A drive axle, 28 mm in diameter, enters a chain case's 6 mm back plate from below, through a slot 32 mm wide. Once the axle is in place, the slot must be closed against fingers, leaves and string. Take the axle's centre as the datum. The plate's lower edge is 38 mm below it. The case's lower wall lies level with that edge, but stops 3 mm short of the plate. One side edge runs from 44 mm out at axle height to 22 mm out at the lower edge. Two tapped M6 holes lie 27 mm to each side and 9 mm below the axle. Nothing may hang below the plate, because a pipe passes close underneath. There is no load beyond a knock. One is fitted to each of 300 carts a year.

This is a guard that carries nothing, so 1.5 mm DC01 sheet, laser cut and folded once, is strong enough.

A flat cover does not close the slot from below: the mouth in the plate's lower edge stays open, 32 mm wide and 9 mm from the cover to the case's wall, and a fingertip, leaves or string can get in to the chain. The cover therefore has a lip 30 mm wide, folded from the middle of its bottom edge between two relief cuts, each 1 mm wide and 4 mm deep. The lip reaches 6 mm into the slot with its underside 37 mm below the axle. That leaves 1 mm at each side of the lip, and the case's own 3 mm gap.

The axle is already in when the cover goes on. Its top edge is therefore cut at axle height, with half of a 32 mm eye in it, and the cover slides up from below. That leaves 2 mm all round the turning axle.

It is 84 mm wide at the top, 40 mm at the bottom and 37 mm deep. The sloping flank stays inside the plate's slanted edge, and the bottom ends 1 mm above the plate's lower edge. The outline is symmetrical, so it can also be screwed on back to front, which leaves the mouth open: the lip must point into the slot.

Two 6.6 mm holes match the tapped ones. The four outer corners and the lip's two are rounded by 2 mm for the hands that fit it; those at the eye and the relief cuts are left sharp.

CAD program (CadQuery, mm):

```python
"""Slot cover. Closes the back plate's slot under the axle, which is at the origin; the plate's face is z = 0, and the lip points into the slot."""

import cadquery as cq

SHEET = 1.5  # thickness
CLEAR = {3: 3.4, 4: 4.5, 5: 5.5, 6: 6.6, 8: 9, 10: 11}  # clearance holes
CASE_EYE = 32
SLOT_COVER, SLOT_SCREWS = (84, 40, 37), [(-27, -9), (27, -9)]
LIP_W, LIP_REACH, LIP_BEND = 30, 6, 1.5  # closes the slot's mouth: width, reach into the slot, inner radius of the bend
RELIEF_W, RELIEF_DEEP = 1, 4  # the cut on each side of the lip

top, bottom, deep = SLOT_COVER
cover = (
    cq.Workplane("XY")
    .polyline([(top / 2, 0), (-top / 2, 0), (-bottom / 2, -deep), (bottom / 2, -deep)])
    .close()
    .extrude(SHEET)
    .edges("|Z")
    .fillet(2)
    .moveTo(0, 0)
    .circle(CASE_EYE / 2)
    .moveTo(0, -deep)
    .rect(LIP_W + 2 * RELIEF_W, 2 * RELIEF_DEEP)  # the lip's bend and its relief cuts
    .pushPoints(SLOT_SCREWS)
    .circle(CLEAR[6] / 2)
    .cutBlind(SHEET)
)

root, inside = RELIEF_DEEP - deep, SHEET - deep
lip = (
    cq.Workplane("YZ")
    .polyline([(root, SHEET), (-deep, SHEET), (-deep, -LIP_REACH), (inside, -LIP_REACH), (inside, 0), (root, 0)])
    .close()
    .extrude(LIP_W / 2, both=True)
    .edges(cq.selectors.NearestToPointSelector((0, -deep, SHEET)))
    .fillet(LIP_BEND + SHEET)
    .edges(cq.selectors.NearestToPointSelector((0, inside, 0)))
    .fillet(LIP_BEND)
    .edges("|Y and <Z")
    .fillet(2)  # the lip's corners
)

result = cover.union(lip)
```
